An open four-station rinse tank needs its long rear side, which carries every pipe connection. Measure x from the waste-end wall's inner face and z from the floor's top.

- Floor and end walls: polypropylene. End walls 19.05 mm thick, inner faces at x = 0 and 3,810; corner joint open.
- Rim's underside: z = 800.1, bringing down 500 N from every work bar.
- Dividers brace the wall about every 950 mm.
- Four drain couplings, 44.5 mm outside: x = 165.1, then every 952.5; z = 47.6. Floor weld 19 mm high, coupling bead 6 mm.
- Supply spud, 60 mm outside, with an 86 mm collar on the wall's dry side: x = 3,759.2, z = 47.6.
- Waste pipe, 60.3 mm outside: x = 25.4, z = 628.7. It empties a trough at x = 0 to 50.8, z = 596.9 to 692.2 (brim), at 40 L/min.
- Water 749 mm deep, 15 to 60 °C, dilute acids and caustic soda.
- Bow at most 10 mm over its life; mass at most 60 kg.
- 20 a year; sheet up to 4 m.

Water presses on the wall's foot with 1,000 × 9.81 × 0.749 = 7.3 kPa. Polypropylene resists the solutions at 60 °C and welds to its neighbours. A 3,848 × 800 mm rectangle is sawn whole from 19.05 mm sheet; ports and rounded corners are routed.

A strip clamped at the foot and propped at the rim sees 7.3 kPa × (0.8 m)² / 15 = 311 N·m per metre, about 5 MPa. The bare wall weighs 53 kg; 25.4 mm sheet would weigh 70. Bare, it would miss the bow limit with age: I estimate 3 mm new, 12 mm after years at 20 °C and 19 mm at 60 °C. That is up to 9 mm too much, so the wall has a rib: 95 mm deep, of the same sheet, welded along the dry side at z = 350, clear of all the pipes. Together with 300 mm of the wall's height the rib has 6.0 × 10⁶ mm⁴. It bows most between the end walls and the nearest dividers, since nothing keeps it from turning at the tank's corners. Carrying the water on a 400 mm band, it bows 1.6 N/mm × (950 mm)⁴ / (185 × 200 MPa × 6.0 × 10⁶ mm⁴) = 6 mm there after years at 60 °C, and the sheet above and below adds up to 3 mm. The sum, 9 mm, keeps within the limit of 10, but is still to be tested. The rib weighs 6 kg, which makes 59.

The waste pipe is wider than the trough, so it sits in a 6 mm deep seat outside, over a 38 × 48 mm slot. That passes 0.6 × 1,517 mm² × 1.12 m/s = 61 L/min. The seat reaches 5 mm past the end wall's inner face, so this wall runs through that corner, as it does through the other.

Under each drain hole, 25 mm remains for both welds. Under the supply hole only 17 mm remains, 8 mm too little, and the spud's collar comes down to z = 4.6. So the floor weld is pared back there before the spud goes in: to 11 mm high inside, and clear of the collar outside. The model below has the rib, but shows no floor weld, pared or not.

CAD program (CadQuery, mm):

```python
"""Rear wall with its rib, lying flat with its dry side up.

X runs from the wall's middle toward the waste end, and Y up from the floor's top:
the brief's x is 1905 - X, and its z is Y. The constants ending in _X run the other way,
from the middle toward the supply end; those ending in _Z start at the floor's underside.
"""

import cadquery as cq

IN = 25.4
LENGTH = 156 * IN
HEIGHT = 33 * IN
PLATE = 0.75 * IN  # base, walls and rim
RIM_W = 3 * IN
CORNER_R = 6
INSIDE_L = LENGTH - 2 * RIM_W
OUTSIDE_L = INSIDE_L + 2 * PLATE
RIM_Z = HEIGHT - PLATE
WALL_H = RIM_Z - PLATE
STATIONS = 4
PITCH = INSIDE_L / STATIONS
DIVIDER = 0.5 * IN  # baffles, ribs and trough
WEIR_T = 0.75 * IN  # these three bear the whole head when the next station is drained
CHUTE = 1.25 * IN
BAFFLE_X = [-INSIDE_L / 2 + n * PITCH for n in range(1, STATIONS)]
WEIR_X = [x + DIVIDER + CHUTE for x in BAFFLE_X]
TROUGH_W = 2 * IN
OUTLET_WEIR_X = -INSIDE_L / 2 + TROUGH_W
STATION_X = [OUTLET_WEIR_X + DIVIDER] + [x + WEIR_T for x in WEIR_X]  # where each begins
PORT_PLAY = 0.4  # of a fitting in its hole
LOW_PORT_Z = 2.625 * IN
INLET_X, INLET_SPIGOT = INSIDE_L / 2 - 2 * IN, 60  # the floor weld is pared back below it, inside and out
OUTLET_X, OUTLET_Z = OUTLET_WEIR_X - TROUGH_W / 2, 25.5 * IN
OUTLET_W, OUTLET_H = 1.5 * IN, 48  # an upright slot in the wall, clear of the trough's seams
PIPE_D = 60.3
PIPE_SEAT = 6  # the pipe is let into the wall's dry side, and welded there
DRAIN_X = [x + 4 * IN for x in STATION_X]
DRAIN_D = 44.5
WALL_RIB_DEPTH, WALL_RIB_Y = 95, 350  # of the wall's own sheet, on edge along the dry side, against bowing
WALL_RIB_L = INSIDE_L + PLATE  # it ends over the end walls, short of the rounded corners
OUTLET_AT = (-OUTLET_X, OUTLET_Z - PLATE)
LOW_PORTS = [((-x, LOW_PORT_Z - PLATE), d) for x, d in [(INLET_X, INLET_SPIGOT), *[(x, DRAIN_D) for x in DRAIN_X]]]


def panel(length, height, thickness):
    """A plain rectangle of sheet, lying flat, with the middle of its lower edge at the origin."""
    return cq.Workplane("XY").box(length, height, thickness, centered=(True, False, False))


wall = (
    panel(OUTSIDE_L, WALL_H, PLATE)
    .edges("|Y and >Z")
    .fillet(CORNER_R)
    .copyWorkplane(cq.Workplane("XY", origin=(0, 0, PLATE)))
)
for place, fitting in LOW_PORTS:
    wall = wall.pushPoints([place]).hole(fitting + PORT_PLAY)
wall = (
    wall.pushPoints([OUTLET_AT])
    .slot2D(OUTLET_H, OUTLET_W, 90)
    .cutBlind(-PLATE)
    .pushPoints([OUTLET_AT])
    .hole(PIPE_D + PORT_PLAY, PIPE_SEAT)
    .union(
        cq.Workplane("XY", origin=(0, WALL_RIB_Y, PLATE))
        .box(WALL_RIB_L, PLATE, WALL_RIB_DEPTH, centered=(True, True, False))
    )
)

result = wall
```
